On a rail trolley each wheel sits on a zinc-plated 45 x 45 mm steel tube with 6 mm corners, which slides by hand in a square socket to suit the track gauge. The tube rests against one socket wall. On its other side 8 mm remain to the opposite wall, and a 1 mm PTFE sheet takes up part of that. Design the piece that fills this gap and takes out side play, though the stock tubes stray by 1.7 mm in all.

Four M8 set screws with flat tips, 5.5 mm across, come through the wall and the sheet: 90 and 285 mm inside the socket mouth, 12 mm above and below the sliding tube's middle. Their threads are in two blocks welded to the outside of the wall, one for each pair. At the widest setting the tube still reaches 299 mm into the socket. A wheel blow twists the tube in the socket and can put about 5 kN on a single screw. Wet grit gets in. Eight a year.

This is an adjustable slide strip. It has to back the tube over the whole length still engaged at the widest setting, so it is 300 mm long and ends at the socket mouth. At 40 mm high it covers the tube's 33 mm flat.

A thickness of 4 mm, with 1 mm of sheet and 0.1 mm of running play, leaves 2.9 mm for it to move back. That covers the 1.7 mm of stray.

I cut it by laser from 6061-T6 plate and hard anodise it, because its bare face slides on plated steel with grit about. Four milled dimples, 10 mm across and 1.5 mm deep, take the screw tips, so the strip can't travel with the tube and needs no other fixing. Under each tip 2.5 mm of metal remains. The 5 kN on one 5.5 mm tip is about 210 MPa of pressure, not far below the alloy's yield of about 275 MPa, so the play should be checked after hard runs.

The dimples are this wide because the blocks are welded. At 8.2 mm they would leave an M8 screw 0.1 mm all round, and welding easily shifts a block by 0.5 mm, so a tip could catch on the rim and never reach the floor. At 10 mm they leave 1 mm all round. The strip can shift by that much, which does no harm.

The part in build123d (millimetres):

```python
"""Gib. The tips of its screws stand in the dimples.

x runs outward from the track's centre, so the socket mouth lies at x = 410. y runs up from the sliding tube's middle, and the face at z = 0 slides on the tube.
"""

from collections import namedtuple
from build123d import *

Z = Vector(0, 0, 1)
BASE = (Align.CENTER, Align.CENTER, Align.MIN)
PITCH = {3: 0.5, 4: 0.7, 5: 0.8, 6: 1.0, 8: 1.25, 10: 1.5, 12: 1.75, 16: 2.0}
CLEAR = {3: 3.4, 4: 4.5, 5: 5.5, 6: 6.6, 8: 9, 10: 11, 12: 13.5}
SINK = 2.24  # head of an ISO 10642 screw, in diameters
Bore = namedtuple("Bore", "at along d depth kind", defaults=("plain",))  # plain, tapped, blind, sunk or reamed
Plate = namedtuple("Plate", "t outline corner holes bores windows", defaults=((), (), ()))


def oblong(x0, y0, x1, y1):
    return [(x0, y0), (x1, y0), (x1, y1), (x0, y1)]


TUBE = 60
RAIL_Y = 380
HALF_WIDTH = RAIL_Y + TUBE / 2
SOCKET_HALF = HALF_WIDTH
GIB_T = 4
GIB_H = 40
GIB_Y = (125, 320)
GIB_PITCH = 24
DIMPLE_D = 10  # leaves an M8 screw 1 all round, for what its welded block strays
DIMPLE_DEPTH = 1.5
GIB_SCREWS = [(y, way * GIB_PITCH / 2) for y in GIB_Y for way in (-1, 1)]  # outward from the track's centre, and up from the sliding tube's middle
GIB = Plate(GIB_T, oblong(GIB_Y[0] - 15, -GIB_H / 2, SOCKET_HALF, GIB_H / 2), 3)


def drill(bores):
    """Takes the holes out of the piece that is being built; threads stand at their major diameter."""
    for at, along, d, depth, kind in bores:
        with Locations(Plane(at, z_dir=along)):
            Cylinder((CLEAR[d] if kind == "sunk" else d) / 2, depth, align=BASE, mode=Mode.SUBTRACT)
            if kind == "sunk":
                Cone(SINK * d / 2, d / 2, (SINK - 1) * d / 2, align=BASE, mode=Mode.SUBTRACT)
            if kind == "blind":
                Cylinder((d - PITCH[d]) / 2, depth + 4 * PITCH[d], align=BASE, mode=Mode.SUBTRACT)


def rounded_outline(points, corner):
    """A polygon with round corners; a point's third number is its own radius."""
    turn = sum(a[0] * b[1] - b[0] * a[1] for a, b in zip(points, points[1:] + points[:1]))
    with BuildSketch() as outline:
        Polygon(*[p[:2] for p in (points if turn > 0 else points[::-1])], align=None)
        for x, y, *own in points:
            if radius := own[0] if own else corner:
                fillet(outline.vertices().sort_by_distance((x, y, 0))[0], radius)
    return outline.sketch


def plate_blank(plate):
    """The flat shape with its cut holes and windows; an outline that is one number is a disc's diameter."""
    with BuildSketch() as blank:
        if isinstance(plate.outline, list):
            add(rounded_outline(plate.outline, plate.corner))
        else:
            Circle(plate.outline / 2)
        for d in {hole[2] for hole in plate.holes}:
            with Locations(*[hole[:2] for hole in plate.holes if hole[2] == d]):
                Circle(d / 2, mode=Mode.SUBTRACT)
        for x, y, length, width, radius, *turn in plate.windows:
            with Locations((x, y)):
                RectangleRounded(length, width, radius, *turn, mode=Mode.SUBTRACT)
    return blank.sketch


def flat_plate(plate):
    with BuildPart() as piece:
        extrude(plate_blank(plate), plate.t, dir=Z)
        drill(plate.bores)
    return piece.part


with BuildPart() as piece:
    add(flat_plate(GIB))
    drill([Bore((y, up, GIB_T), -Z, DIMPLE_D, DIMPLE_DEPTH) for y, up in GIB_SCREWS])

result = piece.part
```
